Below the filter housing of a fume enclosure, this part carries the sash and ties the housing (up to 30 kg, shared with a rear wall) to the clear side panels. Its datum is the middle of its top front edge, on the housing's underside: the panels' inner faces are 305 mm to each side with M6 screws 87 and 411 mm back and 25 mm down, the rear wall's face is 464 mm back, and the sash's fixed strip lies on a plane leaning 10 degrees, foot forward, with M4 screws 22 mm down it at 0, 140 and 280 mm to each side. The sash's hinges, 54 mm below those screws and 13 mm out from the plane, pull with up to 35 N in any direction; an airflow sensor behind the strip, 70 mm left and 22 mm down, needs an 8 mm air hole and two M4 studs 36 mm apart, and 400 skirts are made a year.

One U-shaped piece does both jobs: a front flange for the sash and two cheeks for the panels. It is 2.66 mm DC01 steel, laser cut, folded, stitch welded under the housing and powder coated. At worst the hinges' 35 N acts on a lever of 77 mm about the weld under the housing, which is 2.7 N m. Spread over the 610 mm front, that bends the sheet to 2,700 / (610 x 2.66² / 6) = 4 MPa.

The front flange runs 38 mm down the 10 degree plane, enough for the screw row at 22 mm. Five M4 clinch nuts go in it, beside the sensor's air hole and stud holes.

The cheeks are 46 mm deep and stop 0.5 mm short of the rear wall. Each takes two M6 clinch nuts. Their lower edge rises over the last 60 mm to meet the shallower front. The skirt is 0.2 mm narrower than the panels' spacing on each side, so it drops between them.

The part in CadQuery (millimetres):

```python
"""Skirt. It carries the sash. Its origin is the middle of its top front edge."""

from math import cos, radians, sin
import cadquery as cq

HEAVY = 2.66
STUD_HOLE = 4
CLINCH_HOLE = {3: 4.2, 4: 5.4, 6: 8.7}
HALF = 305  # to the inside of a side panel
CEILING = 600
FRONT_X, LEAN = 503, 10  # the front plane at the ceiling, and its slope
WALL_X = 39
SKIRT_H, SKIRT_FRONT, SKIRT_TAPER, SKIRT_HALF = 46, 38, 60, HALF - 0.2
SKIRT_SCREW_X, SKIRT_SCREW_Z = (92, 416), 575
STRIP_SCREW_Y, STRIP_SCREW_S = (-280, -140, 0, 140, 280), 22
SENSOR_Y = -70
SENSOR_PITCH = 36
SENSOR_DUCT = 8
SIDES = (-1, 1)

SLOPE = cq.Plane(origin=(0, 0, 0), xDir=(0, 1, 0), normal=(cos(radians(LEAN)), 0, sin(radians(LEAN))))
SKIRT_SCREWS = [(x, SKIRT_SCREW_Z) for x in SKIRT_SCREW_X]
SENSOR_STUDS = [(SENSOR_Y + s * SENSOR_PITCH / 2, -STRIP_SCREW_S) for s in SIDES]


def channel(width, height, bend, t):
    """The section of a bent sheet, open towards +y; bend is the outer radius."""
    half = width / 2
    return (
        cq.Workplane(cq.Plane(origin=(0, 0, 0), xDir=(0, 1, 0), normal=SLOPE.yDir))
        .moveTo(-half, height)
        .lineTo(-half, bend)
        .tangentArcPoint((bend - half, 0), relative=False)
        .lineTo(half - bend, 0)
        .tangentArcPoint((half, bend), relative=False)
        .lineTo(half, height)
        .lineTo(half - t, height)
        .lineTo(half - t, bend)
        .tangentArcPoint((half - bend, t), relative=False)
        .lineTo(bend - half, t)
        .tangentArcPoint((t - half, bend), relative=False)
        .lineTo(t - half, height)
        .close()
    )


bend = HEAVY + round(HEAVY, 1)
back = WALL_X + 0.5 - FRONT_X
head, foot = [SLOPE.toWorldCoords((0, -s, -bend)) for s in (0, SKIRT_FRONT)]

skirt = channel(2 * SKIRT_HALF, 2 * bend, bend, HEAVY).extrude(-SKIRT_FRONT)
for side in SIDES:
    cheek = (
        cq.Workplane("XZ")
        .workplane(offset=side * (SKIRT_HALF - HEAVY / 2))
        .polyline([
            (head.x, head.z),
            (head.x - 3, 0),
            (back, 0),
            (back, -SKIRT_H),
            (-SKIRT_TAPER, -SKIRT_H),
            (foot.x, foot.z),
        ])
        .close()
        .extrude(HEAVY / 2, both=True)
    )
    skirt = skirt.union(cheek)

skirt = (
    skirt.copyWorkplane(cq.Workplane("XZ", origin=(0, -SKIRT_HALF, 0)))
    .pushPoints([(x - FRONT_X, z - CEILING) for x, z in SKIRT_SCREWS])
    .hole(CLINCH_HOLE[6])
)
for points, diameter in (
    ([(y, -STRIP_SCREW_S) for y in STRIP_SCREW_Y], CLINCH_HOLE[4]),
    (SENSOR_STUDS, STUD_HOLE),
    ([(SENSOR_Y, -STRIP_SCREW_S)], SENSOR_DUCT),
):
    skirt = skirt.copyWorkplane(cq.Workplane(SLOPE)).pushPoints(points).hole(diameter, HEAVY)

result = skirt
```
